- One length of the trough in which a cable chain lies and rolls beside an overhead runway.
- Chain: 110 mm wide, 80 mm high; with its cables under 10 kg per metre.
- Support: level brackets, 60 mm wide, every 1,600 mm. Neighbouring lengths meet over a bracket's middle and share it.
- Each bracket has M6 threads 14 mm to either side of that middle, and 78 mm to either side of the trough's centre line.
- The chain must not catch on anything inside, nor climb out sideways.
- Paint booth, damp and dusty with overspray.
- 160 pieces a year.

A U of 2 mm galvanised sheet, laser-cut and bent twice, does this without welding. It is 200 mm wide and 90 mm high. Inside, the chain has 43 mm to spare on each side, and the walls stand 8 mm above it.

The length is 1,598 mm, which leaves a 2 mm gap at each joint for the brackets' tolerance. Two 6.6 mm holes at one end and two slots at the other, 156 mm apart across and 1,572 mm along, match the bracket threads. Round holes at both ends would let the brackets' spacing be only 0.6 mm out, and the tray couldn't use that gap. The slots run along the tray, 6.6 mm wide and 10.6 mm long, and take up 2 mm either way. All lengths are laid with their slots toward the same end of the runway, so that each gap has to take up the error of only one spacing. Holes and slots lie outside the chain's width, but a chain that strays 18 mm from the middle reaches the screw heads, and the walls stop it only at 43 mm. The screws must therefore be button heads (ISO 7380), 3.3 mm high, whose domes give it no edge to catch on.

Between brackets the tray is a beam. With the chain's 10 kg/m and 6 kg/m of its own, the moment is 157 × 1.6²/8 = 50 N m, which the upturned sides carry at about 6 MPa. A flat strip of the same sheet would sag. The zinc coating protects the sheet without paint.

CAD program (FreeCAD, mm):

```python
"""Chain tray. Y runs along it from the middle of its length, halfway between two brackets; Z runs up from its underside."""

import FreeCAD as App
import Part
from FreeCAD import Vector

CLEAR = {3: 3.4, 4: 4.5, 5: 5.5, 6: 6.6, 8: 9, 10: 11, 12: 13.5, 16: 17.5, 20: 22}  # ISO 273


def grid(xs, ys):
    return [(x, y) for x in xs for y in ys]


TRAY_W = 200
TRAY_H = 90
TRAY_T = 2
TRAY_L = 1600
TRAY_GAP = 2
TRAY_SCREW_X, TRAY_SCREW_Y = 78, 14
TRAY_SPOTS = grid((-TRAY_SCREW_X, TRAY_SCREW_X), (TRAY_SCREW_Y - TRAY_L / 2, TRAY_L / 2 - TRAY_SCREW_Y))


def rounded_box(w, z, radius):
    """A box from z up to the tray's rim, with its two long bottom edges rounded."""
    length = TRAY_L - TRAY_GAP
    box = Part.makeBox(w, length, TRAY_H - z, Vector(-w / 2, -length / 2, z))
    edges = [e for e in box.Edges if abs(e.CenterOfMass.y) < 0.01 and abs(e.CenterOfMass.z - z) < 0.01]
    return box.makeFillet(radius, edges)


def slot(x, y, separation, width, height):
    """A slot along Y, centred on (x, y), from the underside up."""
    r, a = width / 2, separation / 2
    p1, p2 = Vector(x + r, y - a, 0), Vector(x + r, y + a, 0)
    p3, p4 = Vector(x - r, y + a, 0), Vector(x - r, y - a, 0)
    outline = Part.Wire([
        Part.LineSegment(p1, p2).toShape(),
        Part.Arc(p2, Vector(x, y + a + r, 0), p3).toShape(),
        Part.LineSegment(p3, p4).toShape(),
        Part.Arc(p4, Vector(x, y - a - r, 0), p1).toShape(),
    ])
    return Part.Face(outline).extrude(Vector(0, 0, height))


tray = rounded_box(TRAY_W, 0, 2 * TRAY_T).cut(rounded_box(TRAY_W - 2 * TRAY_T, TRAY_T, TRAY_T))

for x, y in TRAY_SPOTS[::2]:
    tray = tray.cut(Part.makeCylinder(CLEAR[6] / 2, TRAY_T + 1, Vector(x, y, -0.5)))

for x, y in TRAY_SPOTS[1::2]:  # slots at the +Y end take up the brackets' tolerance, the gap's width either way
    tray = tray.cut(slot(x, y, 2 * TRAY_GAP, CLEAR[6], TRAY_T))

result = tray
Part.show(result)
```
